- In a squeegee, dirty water is sucked up from a channel between two rubber blades. Each end of the channel has to be shut, or air enters there instead of through the notches in the front blade.
- The end face of the aluminium beam is 20 mm high, and its top is 45 mm above the floor.
- At that face the blades' inner sides are 19.8 mm apart. Going outward, both slant toward the front, the front one by 20 degrees and the rear one by 30.
- An M4 thread, 12 mm deep, sits 9 mm behind the front edge of the face, 35 mm above the floor.
- Suction is at most 0.12 bar.
- In work the beam sinks 3 mm as the blades fold, and it passes over joints and grit.
- Water, detergent, grit.
- 600 a year.

What closes this gap must touch the floor and still give way when the beam sinks 3 mm, so it has to be rubber. EPDM stands up to detergent and water. I cut it from 3 mm sheet with a laser; a mould would gain nothing on a flat rectangle.

It is 18 mm wide, the most that a square-edged piece 3 mm thick can have between the slanting blades, and 45 mm high, from the top of the beam down to the floor. Below the beam 25 mm hang free. Suction pulls on that flap with 18 x 25 x 0.012 = 5.4 N, and the front blade, which slants across its way in, helps to hold it.

But the blade backs only the front edge, and 3 mm of rubber is too limp for the rest. With a modulus of about 4 N/mm² the flap alone would bend by 0.012 x 25^4 / (8 x 4 x 3^3 / 12) = 65 mm, more than its own length, so full suction would fold it in and air would enter at the end. It therefore needs a backing plate of 1 mm stainless steel, 12 mm wide and 35 mm high, under the same screw between seal and beam, flush with the beam's top. Only the lowest 10 mm of rubber are then free, and they bend by 1.7 mm. I ask the beam's designer for this plate, with the seal's 4.5 mm hole and with its lower corners rounded by 4 mm, so that they don't cut the front blade as it folds back. I also ask for a recess to lay it in, milled 1 mm deep into each end of the beam, 12.2 mm wide, centred on the thread and as high as the beam, so that the seal still lies flat on the face and fits between the blades. On the bare face the plate would hold the seal 1 mm off, and air would come in from above on both sides of the plate and past the front blade.

One 4.5 mm hole, 10 mm below the top edge, takes the M4 screw. The seal can be changed with a single screw when its lower edge is worn.

The model, in FreeCAD, of the seal alone; the backing plate is a piece of its own:

```python
"""End seal. It shuts the end of the channel between the blades, so that the air comes in by the notches.
It needs a steel backing plate, let into the beam's end behind it, or full suction folds it in.
z = 0 is the floor. x runs to the rear from the machine's origin, 316 mm ahead of the seal, and y = 0 is the middle of the seal's thickness."""

import math
import FreeCAD as App
import Part
from FreeCAD import Vector

CLEAR = {3: 3.4, 4: 4.5, 5: 5.5, 6: 6.6, 8: 9}        # clearance hole for each screw
BLADE_T = 3
BEAM_TOP = 45
BEAM_T = 20
BEAM_HALF = 290
REAR_ARC, FRONT_ARC = (-163, 577), (-467, 835)        # centre x and radius of the beam's two faces

SEAL_SPAN = [centre + math.sqrt(radius ** 2 - y ** 2) for (centre, radius), y in ((FRONT_ARC, BEAM_HALF), (REAR_ARC, BEAM_HALF + BLADE_T))]

plate = Part.makeBox(SEAL_SPAN[1] - SEAL_SPAN[0], BLADE_T, BEAM_TOP, Vector(SEAL_SPAN[0], -BLADE_T / 2, 0))
hole = Part.makeCylinder(CLEAR[4] / 2, BLADE_T + 2,
                         Vector(sum(SEAL_SPAN) / 2, -BLADE_T / 2 - 1, BEAM_TOP - BEAM_T / 2), Vector(0, 1, 0))

result = plate.cut(hole)
Part.show(result)
```
